In a ball screw nut, each ring of balls must be led from the end of its turn back to the start. This part does that, from a pocket in the nut's bore.

Requirements, measured from the nut's axis and the pocket's middle:
- Pocket: blind, 9.3 mm wide, cut by a 16 mm cutter centred 8.6 mm from the axis, so its floor lies 16.6 mm out at most. Bore 25.6 mm.
- Balls: 3.5 mm, on a 25 mm circle, right-hand lead 5 mm. The groove's two turns pass the pocket's direction 2.5 mm each side of its middle. At each end of the balls' turn, a lead-in of 1.85 mm radius takes the groove's floor out to 14.5 mm from the axis at the pocket's wall.
- Screw crest: 24 mm. Balls must cross it without jamming.
- Balls arrive free of thrust, pushed by those behind, at up to 1.4 m/s, from either side.
- Greased. It must go in through the bore and stay for life.
- 12,000 a year.

The return path is an S that also rises and falls, with little room beside it. Metal injection moulding makes this in quantity, and 17-4PH gives a hard, tough wall for the balls to strike.

The channel has a radius of 1.85 mm, 0.1 more than the ball's, and opens toward the axis so that the core can withdraw. Its centre line rises by 1.35 mm, which leaves 3.7 mm between its floor and the crest, 0.2 mm more than the ball. Nothing holds the ball off the crest, so it may roll on it, but it is not pinched. The side walls reach to 12.15 mm from the axis, past the ball's middle at 12.5, so they steer it out of the screw's groove.

The body is 9.25 mm wide at the back, leaving 0.025 mm a side for epoxy, with 0.5° of draft. It spans 84°, against 76° for the pocket's mouth; the ends lap over the bore and stop it rocking. A flat on the back, 0.2 mm short of the pocket's floor, takes the gate's scar.

The model, in FreeCAD:

```python
"""Deflector. x points from the nut's axis out through its middle."""

from math import acos, cos, degrees, radians, sin, tan

import FreeCAD as App
import Part
from FreeCAD import Vector

LEAD = 5
PITCH_D = 25
SCREW_D = 24
BORE_D = 25.6
RETURN_SPAN = 66
NEST_R, NEST_CUTTER, NEST_W, BOND = 16.6, 16, 9.3, 0.025  # each is bonded with epoxy between the walls of a blind Woodruff pocket
DEFLECTOR_SPAN, DEFLECTOR_DRAFT = 84, 0.5  # its ends lap over the bore, so that it cannot rock
GATE_FLAT = NEST_R - 0.2  # a flat on its back keeps the gate's scar off the pocket's floor
DEFLECTOR_BORE = SCREW_D + 0.3  # its walls reach past the balls' middle, and steer them up the screw's flank
CHANNEL_R, LIFT, RAMP = 1.85, 1.35, 0.4  # the balls rise by LIFT within the first RAMP of the channel
DRAFT = 1


def polar(radius, angle, z=0):
    return Vector(radius * cos(radians(angle)), radius * sin(radians(angle)), z)


def ball_centre(angle):
    """A circuit's centre line, by the angle from the middle of its deflector: the helix, and the S back over the screw's crest."""
    t = min(max(angle / RETURN_SPAN + 0.5, 0), 1)
    up = min(t, 1 - t, RAMP) / RAMP
    back = t**3 * (10 - 15 * t + 6 * t**2)
    return polar(PITCH_D / 2 + LIFT * up**2 * (3 - 2 * up), angle, LEAD * (angle / 360 + 0.5 - back))


def deflector_back():
    """The section of bore and pocket, less the bond line."""
    bore_r = BORE_D / 2 - BOND
    nest_r = NEST_CUTTER / 2 - BOND
    nest_x = NEST_R - NEST_CUTTER / 2
    end = DEFLECTOR_SPAN / 2
    # The angle at which the pocket's wall meets the bore
    corner = degrees(acos((bore_r**2 + nest_x**2 - nest_r**2) / (2 * nest_x * bore_r)))
    middle = (end + corner) / 2
    return [
        Part.Arc(polar(bore_r, -end), polar(bore_r, -middle), polar(bore_r, -corner)).toShape(),
        Part.Arc(polar(bore_r, -corner), Vector(nest_x + nest_r, 0, 0), polar(bore_r, corner)).toShape(),
        Part.Arc(polar(bore_r, corner), polar(bore_r, middle), polar(bore_r, end)).toShape(),
    ]


def return_channel():
    """One S channel: a U that opens toward the nut's axis."""
    c, s = CHANNEL_R * cos(radians(DRAFT)), CHANNEL_R * sin(radians(DRAFT))
    sections = []
    for angle in range(-DEFLECTOR_SPAN // 2 - 6, DEFLECTOR_SPAN // 2 + 7, 3):  # on past both ends of the deflector
        centre = ball_centre(angle)
        way = (ball_centre(angle + 0.1) - ball_centre(angle - 0.1)).normalize()
        out = (Vector(1, 0, 0) - way * way.x).normalize()
        side = way.cross(out)
        start = centre + out * s - side * c
        end = centre + out * s + side * c
        floor = Part.Arc(start, centre + out * CHANNEL_R, end).toShape()
        walls = Part.makePolygon([
            end,
            centre + out * (s - c) + side * (c + s),
            centre + out * (s - c) - side * (c + s),
            start,
        ])
        sections.append(Part.Wire([floor] + walls.Edges))
    return Part.makeLoft(sections, True, False, False, 8)


back, channel = deflector_back(), return_channel()

end = DEFLECTOR_SPAN / 2
bore_r = DEFLECTOR_BORE / 2
back_r = BORE_D / 2 - BOND
section = Part.Wire(back + [
    Part.LineSegment(polar(back_r, end), polar(bore_r, end)).toShape(),
    Part.Arc(polar(bore_r, end), polar(bore_r, 0), polar(bore_r, -end)).toShape(),
    Part.LineSegment(polar(bore_r, -end), polar(back_r, -end)).toShape(),
])
deflector = Part.Face(section).extrude(Vector(0, 0, 2 * NEST_W))
deflector.translate(Vector(0, 0, -NEST_W))

# Flat, and sides with their draft
wide = NEST_W / 2 - BOND
narrow = wide - NEST_R * tan(radians(DEFLECTOR_DRAFT))
sides = Part.Face(Part.makePolygon([
    Vector(GATE_FLAT, -NEST_R, -wide),
    Vector(GATE_FLAT, -NEST_R, wide),
    Vector(GATE_FLAT - NEST_R, -NEST_R, narrow),
    Vector(GATE_FLAT - NEST_R, -NEST_R, -narrow),
    Vector(GATE_FLAT, -NEST_R, -wide),
])).extrude(Vector(0, 2 * NEST_R, 0))
deflector = deflector.common(sides).cut(channel)

result = deflector
Part.show(result)
```
